The left drive wheel of a robot vacuum hangs on a swinging arm, which also carries its motor and gears.

- Datum: wheel axis at the motor's mounting face; x rearward, y up, z outboard (mm).
- Pivot pin: 4 mm at (-62, -6), between frame walls at z -23.6 and 14.5. The outer wall leans in to 14.2 at y 31.
- Motor, inboard: axis (-46, 13), boss 6.4, two M3 threads 17 apart.
- Gears, z 2.3 to 11.5: 2 mm pins at (-35.96, 1.85) and (-18.54, 6.37); tip radii 12.4 and 14.8, and 15.9 on the wheel axis. A cover closes them from z 8, held by three 2.2 thread-forming screws.
- Axle bush: 8 across, z -8 to 0.
- Wheel, inboard: 68 across, z -19.5 to -1.5. It is hollow round the bush, 53 across, and its own boss ends at z -8.3.
- Spring, 0.7 wire, coils 5.6 across: hooks on at (-56, 31, 8.5), pulls 12 N rearward, toward the frame's pin at (14.2, 31, 8.5).
- Swing: 24° down, between a stop above (19, 31) and a ledge under (25.8, -11).
- Loads: 18 N on the wheel, 0.6 N·m peak.
- 100,000 a year.

Arm, motor plate and gear case are one moulding, so the tool sets the gear centres and assembly can't disturb them. PC-ABS gives the toughness that a wheel arm needs.

The plate is 2 mm thick. A 1.6 mm wall rises to z 8 and clears the gear tips by about 1 mm. Two ribs run from the pivot to the case. The pivot tube is 37 mm long and nearly fills the frame. It is cored from both ends, so its bore is 4.1 at the plate and opens to 4.6 inboard; the slight rocking this allows has to be checked.

The spring never lets go, so creep matters at its 3.9 mm peg. A rib props the peg up to z 5.4, which leaves 12 N × 3.1 mm = 37 N·mm, or about 6 MPa. The peg ends about one wire's thickness, 0.7 mm, from the frame, but that doesn't lock the spring on: end play lets the arm move 0.5 mm inboard, and rocking by 0.75° moves the peg another 37 mm × 0.013 = 0.5 mm, so the gap can reach 1.7 mm. Draft and rocking, 1.4° together, push the hook outward with 12 N × 0.024 = 0.3 N. At rest friction holds it with 12 N × 0.2 = 2.4 N, but the peg turns in the hook as the arm swings, and then the hook can creep. It stops where the spring leans back by the same 1.4°, after 70 mm × 0.024 = 1.7 mm. With the peg 1 mm inboard that is at z 8.5 + 1 + 1.7 = 11.2, still on the peg, which ends at 13.5. There the spring bends the peg with 12 N × 5.8 mm = 70 N·mm, or about 12 MPa, and its creep has to be checked at that. Rocked outboard, the peg can touch the frame; the check of the rocking must cover both. The bush's seat is reamed to 7.95 for a press fit.

The model, in CadQuery:

```python
"""Left wheel arm."""

import math
import cadquery as cq

SIDES = (1, -1)  # left, right
DRAFT = 0.6
SMALL_PILOT = 1.7
PLATE = 2
CASE_JOINT = 8
CASE_OUT = 13.5
CASE_WALL = 1.6
PINION = 12
R_GATE = 6
R_AXLE_GATE = 10
GATE_TRACK = (2.6, 0.4)
STAGES = ((0.5, 48), (0.6, 48), (0.7, 44))  # module and teeth of each wheel: 58.7 to 1
GEAR_PIN = 2
BUSH_SEAT = 7.95
R_WHEEL = 34
X_ARM = 123
AXLE = (0, R_WHEEL)
PIVOT = (-62, 28)
WHEEL_MOTOR = (-46, 47)
FIRST_GEAR_ANGLE = -48
HORN = (-56, 65)
TAIL = (19, 62)
HORN_RIB = 5.4  # it ends short of the spring's coils
WELL_X = (97, 140)
WELL_WALL = 2.4


def polar(r, angle, about=(0, 0)):
    return about[0] + r * math.cos(math.radians(angle)), about[1] + r * math.sin(math.radians(angle))


def bearing_to(a, b):
    return math.degrees(math.atan2(b[1] - a[1], b[0] - a[0]))


def between(a, to_a, b, to_b):
    """The point at these distances from a and b, to the left of the line from a to b."""
    d = math.dist(a, b)
    return polar(to_a, bearing_to(a, b) + math.degrees(math.acos((to_a**2 + d**2 - to_b**2) / (2 * to_a * d))), a)


CENTRES = [m * (PINION + teeth) / 2 for m, teeth in STAGES]
FIRST_GEAR = polar(CENTRES[0], FIRST_GEAR_ANGLE, WHEEL_MOTOR)
SECOND_GEAR = between(FIRST_GEAR, CENTRES[1], AXLE, CENTRES[2])
WHEEL_CASE = [(WHEEL_MOTOR, 13.5), (FIRST_GEAR, 15), (AXLE, 18.5), (SECOND_GEAR, 17.5)]
WHEEL_EARS = [(WHEEL_MOTOR, 13.5, 185), (AXLE, 18.5, 62), ((-20, 34), 16, -98)]


def hull(circles, z, inset=0):
    """The outline, at height z, of a band round these (centre, radius), listed anticlockwise."""
    turns = [bearing_to(a, b) - math.degrees(math.acos((r - q) / math.dist(a, b))) for (a, r), (b, q) in zip(circles, circles[1:] + circles[:1])]
    outline = cq.Workplane("XY", origin=(0, 0, z)).moveTo(*polar(circles[0][1] - inset, turns[-1], circles[0][0]))
    for k, (centre, r) in enumerate(circles):
        start, sweep, (after, q) = turns[k - 1], (turns[k] - turns[k - 1]) % 360, circles[(k + 1) % len(circles)]
        outline = outline.threePointArc(*(polar(r - inset, start + sweep * t, centre) for t in (0.5, 1)))
        outline = outline.lineTo(*polar(q - inset, turns[k], after))
    return outline.close()


def link(a, b, z, d, d_b=None):
    return hull([(a, d / 2), (b, (d_b or d) / 2)], z)


def rods(points, d, z0, z1, draft=0):
    """Round posts, d across at z1 and thicker toward z0 by the draft."""
    high, way = abs(z1 - z0), cq.Vector(0, 0, z1 - z0)
    solids = []
    for x, y in points:
        base = cq.Vector(x, y, z0)
        if draft:
            solids.append(cq.Solid.makeCone(d / 2 + high * math.tan(math.radians(draft)), d / 2, high, base, way))
        else:
            solids.append(cq.Solid.makeCylinder(d / 2, high, base, way))
    return cq.Workplane("XY").newObject(solids)


def pilots(points, d, z0, z1):
    """Cored holes for thread-forming screws, d across at half their depth."""
    return rods(points, d - abs(z1 - z0) * math.tan(math.radians(DRAFT)), z0, z1, DRAFT)


def case_screws(ears):
    return [polar(r + 2.4, angle, centre) for centre, r, angle in ears]


def case_block(case, ears, z0, z1, draft=0):
    block = hull(case, z0).extrude(z1 - z0, taper=draft)
    for (centre, _, _), at in zip(ears, case_screws(ears)):
        block = block.union(link(centre, at, z0, 5.8).extrude(z1 - z0, taper=draft))
    return block


def gate_track(at, r, z):
    wide, deep = GATE_TRACK
    slope = deep * math.tan(math.radians(10))
    return (
        cq.Workplane("XZ", origin=(*at, 0))
        .polyline([(r - wide / 2, z), (r + wide / 2, z), (r + wide / 2 - slope, z - deep), (r - wide / 2 + slope, z - deep)])
        .close()
        .revolve(360, (0, 0), (0, 1))
    )


def motor_screws(motor, pitch, toward):
    return [polar(pitch / 2, toward + s * 90, motor) for s in SIDES]


def gear_room(body, case, ears, motor, boss, pitch, toward, screw, pins):
    """On a plate: the wall round the gears, the cover's screw holes, the motor's seat and the holes for the gear pins."""
    room = hull(case, CASE_JOINT, CASE_WALL).extrude(PLATE - CASE_JOINT, taper=1.5).faces("<Z").edges().fillet(CASE_WALL / 2)
    screws = motor_screws(motor, pitch, toward)
    return (
        body.union(case_block(case, ears, PLATE, CASE_JOINT, 1.5))
        .cut(room)
        .cut(rods(screws, 2 * screw + 0.2, PLATE + 1, PLATE))  # seats of their heads
        .cut(gate_track(pins[0], R_GATE, PLATE))
        .cut(pilots(case_screws(ears), SMALL_PILOT, CASE_JOINT, PLATE - 0.8))
        .cut(rods([motor], boss + 0.1, -1, PLATE + 1))
        .cut(rods(screws, screw + 0.3, -1, PLATE + 0.01))
        .cut(rods(pins, GEAR_PIN - 0.02, -1, PLATE + 1))
    )


def arm_plate():
    return (
        case_block(WHEEL_CASE, WHEEL_EARS, 0, PLATE)
        .union(link(PIVOT, (-36, 38), 0, 9, 22).extrude(PLATE))
        .union(link((-47, 50), HORN, 0, 15, 6).extrude(PLATE))
        .union(link((-17, 50), TAIL, 0, 13, 6).extrude(PLATE))
    )


def make_left_wheel_arm():
    """Gear case and trailing arm in one. The origin lies on the floor under the wheel axis, which is at (0, 34), so y is 34 more than in the brief."""
    tube = (WELL_X[0] + WELL_WALL + 0.5 - X_ARM, WELL_X[1] - WELL_WALL - 0.5 - X_ARM)
    low = PLATE - 0.5
    body = arm_plate()
    body = body.union(link((-17, 50), TAIL, low, 12.6, 5.9).extrude(PLATE + 1 - low))  # the tail meets both stops
    for toward in (WHEEL_MOTOR, polar(10, -90, FIRST_GEAR)):  # ribs from the pivot to the case
        body = body.union(link(PIVOT, toward, low, 2.2).extrude(CASE_JOINT - 0.4 - low, taper=DRAFT))
    body = body.union(link(HORN, WHEEL_MOTOR, low, 3).extrude(HORN_RIB - low, taper=DRAFT))  # props the horn against the spring's steady pull

    # the gear room clears the inner ends of the ribs
    body = gear_room(body, WHEEL_CASE, WHEEL_EARS, WHEEL_MOTOR, 6.4, 17, FIRST_GEAR_ANGLE, 3, [FIRST_GEAR, SECOND_GEAR])

    body = (
        body.union(rods([PIVOT], 7.8, 0.5, tube[0], DRAFT))
        .union(rods([PIVOT], 7.8, 0.5, tube[1], DRAFT))
        .cut(rods([PIVOT], 4.1, tube[0], 1, DRAFT))
        .cut(rods([PIVOT], 4.1, tube[1], 1, DRAFT))
        .cut(rods([PIVOT], 4.1, tube[1] + 0.1, tube[1] - 0.8, 35))  # lead-in
        .union(rods([HORN], 3.9, 1, CASE_OUT, DRAFT))  # the spring's peg; it ends just short of the frame
        .union(rods([AXLE], 12, 0.5, -8, DRAFT))
    )
    foot = cq.selectors.BoxSelector((-7, R_WHEEL - 7, -0.1), (7, R_WHEEL + 7, 0.1), boundingbox=True)
    return (
        body.edges(foot)
        .fillet(PLATE / 2)
        .cut(gate_track(AXLE, R_AXLE_GATE, PLATE))
        .cut(rods([AXLE], BUSH_SEAT, -8, PLATE + 1))  # reamed
    )


result = make_left_wheel_arm()
```
